A harmonica's body is a stack, and at each end this nut passes through it from below, lines it up and takes the upper cover's screw.

- Stack from the datum, the lower cover's outer face: cover 0.4 mm, plate 1, comb 11.5, plate 1, cover 0.4.
- Holes: Ø3.7 in the covers, Ø3.5 in the plates and comb, all coaxial. At one end the plates have slots instead, 4.1 × 3.5 mm.
- It must locate all five layers, yet let the upper cover's screw clamp them.
- Screw: M2 × 0.4, 6 mm long under its head, which seats on the upper cover. Its thread starts 0.4 mm below the head.
- It is held from below with a flat screwdriver while the screw is tightened.
- Load: the player's grip, 20 N. Sweat and breath.
- Wanted: 10,000 a year.

Since one piece is both dowel and nut, its length decides whether it works. The sleeve is 14.1 mm long under the head, so it ends halfway through the upper cover. Its tapered tip still centres that cover within about 0.2 mm, while the screw's head, 0.2 mm above the sleeve, clamps the stack and not the nut.

The sleeve's diameter is 3.45 mm, for 0.05 mm of play in the plates and comb. A tapered lead, 0.3 mm long, helps it through five layers. The head is 4.8 mm across and 1.8 mm high, with a rounded rim and a 0.7 mm driver slot.

The M2 thread lies under a plain recess 0.6 mm deep, which takes the run-out of the screw's thread. It ends 6.5 mm down, beyond the screw's tip, and the drilling goes on to 8 mm to give the tap room. The wall around it is 0.72 mm. I turn it from C360 brass, which cuts and taps cleanly, and nickel-plate it.

The part in FreeCAD (millimetres):

```python
"""Sleeve nut."""

import FreeCAD as App
import Part
from FreeCAD import Vector

COMB_T = 11.5
PLATE_T = 1
WIDTH = COMB_T + 2 * PLATE_T
DOWEL_HOLE = 3.5
COVER_T = 0.4
BOLT_D = 2
BOLT_HEAD, BOLT_HEAD_H, BOLT_HEAD_R = 4.8, 1.8, 0.3
SLEEVE_D, SLEEVE_L, DRIVER_SLOT = DOWEL_HOLE - 0.05, WIDTH + 1.5 * COVER_T, 0.7  # it ends halfway through the upper cover, and centres it
SLEEVE_LEAD, SLEEVE_CHAMFER = 0.3, 0.15  # along and across
SLEEVE_THREAD, SLEEVE_BORE, TAP_DRILL = 6.5, 8, 1.6
RECESS_D, RECESS_DEEP = 2.1, 0.6  # in the sleeve, for the run-out of the screw's thread

head = Part.makeCylinder(BOLT_HEAD / 2, BOLT_HEAD_H, Vector(0, 0, -BOLT_HEAD_H))
head = head.makeFillet(BOLT_HEAD_R, [e for e in head.Edges if e.BoundBox.ZMax < -BOLT_HEAD_H / 2])

sleeve = Part.makeCylinder(SLEEVE_D / 2, SLEEVE_L - SLEEVE_LEAD)
lead = Part.makeCone(
    SLEEVE_D / 2,
    SLEEVE_D / 2 - SLEEVE_CHAMFER,
    SLEEVE_LEAD,
    Vector(0, 0, SLEEVE_L - SLEEVE_LEAD),
)
nut = head.fuse(sleeve).fuse(lead).removeSplitter()

for diameter, depth in [
    (RECESS_D, RECESS_DEEP),
    (BOLT_D, SLEEVE_THREAD),
    (TAP_DRILL, SLEEVE_BORE),
]:
    nut = nut.cut(Part.makeCylinder(diameter / 2, depth, Vector(0, 0, SLEEVE_L - depth)))

slot = Part.makeBox(
    2 * BOLT_HEAD,
    DRIVER_SLOT,
    DRIVER_SLOT,
    Vector(-BOLT_HEAD, -DRIVER_SLOT / 2, -BOLT_HEAD_H),
)
nut = nut.cut(slot)

result = nut
Part.show(result)
```
